- Joins a motor's stator carrier to its fixed shaft.
- Datum: the plane z = 0, where two steel cups of 1.5 mm sheet meet back to back. Each has a centre hole of 34.1 mm, and other holes that begin at radius 20 and stay open.
- Shaft: seat 20.02 mm across, with a collar face at z = 9 and a circlip that bears at z = -5.
- A key 6 mm wide and 12 long, with round ends, lies from z = -4 to 8 and stands 2.5 mm out of the seat.
- Torque: 18 N m peak, both ways.
- The stator must run true to the shaft, since the air gap is only 0.5 mm.
- Dry inside the motor; 20,000 a year.

The cups are sheet steel, so a weldable steel makes the simplest joint: S355, turned from bar, with a broached keyway. The bore is finish-bored after welding, true to the stack, because the weld would otherwise pull it off centre.

A 34 mm body passes through both cups, and a 37 mm flange rests on one of them from z = 1.5. The flange ends at radius 18.5 and leaves the cups' holes open. The length of 14 mm fills the space between collar and circlip.

The bore is 20 mm, 0.02 tight on the seat. The key carries the torque: 18 N m at 10 mm is 1,800 N, on 2.5 x 6 mm of straight flank, or 120 MPa. The keyway is 2.8 mm deep, which leaves 0.3 mm over the key and 4.2 mm of wall behind it.

The model, in build123d:

```python
"""Carrier hub."""

from build123d import *

LEAD_IN = 0.5
COLLAR_Z = 9
CARRIER_SEAT_D = 20
KEY_W = 6
HUB_KEY_DEPTH = 2.8
CUP_T = 1.5
CARRIER_HUB_D, CARRIER_FLANGE_D, CARRIER_HUB_Z = 34, 37, -5


def section(corners):
    """A half section in the XZ plane through (r, z) corners; a third number rounds that corner."""
    with BuildSketch(Plane.XZ) as sketch:
        Polygon(*[c[:2] for c in corners], align=None)
        for r, z, radius in (c for c in corners if len(c) == 3):
            fillet(sketch.vertices().sort_by_distance((r, z, 0))[0], radius)
    return sketch.sketch


bore, hub, flange = CARRIER_SEAT_D / 2, CARRIER_HUB_D / 2, CARRIER_FLANGE_D / 2
with BuildPart() as carrier_hub:
    revolve(section([(bore + LEAD_IN, CARRIER_HUB_Z), (hub - LEAD_IN, CARRIER_HUB_Z), (hub, CARRIER_HUB_Z + LEAD_IN), (hub, CUP_T), (flange, CUP_T), (flange, COLLAR_Z - LEAD_IN),
                     (flange - LEAD_IN, COLLAR_Z), (bore + LEAD_IN, COLLAR_Z), (bore, COLLAR_Z - LEAD_IN), (bore, CARRIER_HUB_Z + LEAD_IN)]), Axis.Z)
    with BuildSketch():
        Rectangle(bore + HUB_KEY_DEPTH, KEY_W, align=(Align.MIN, Align.CENTER))
    extrude(amount=COLLAR_Z, both=True, mode=Mode.SUBTRACT)

result = carrier_hub.part
```
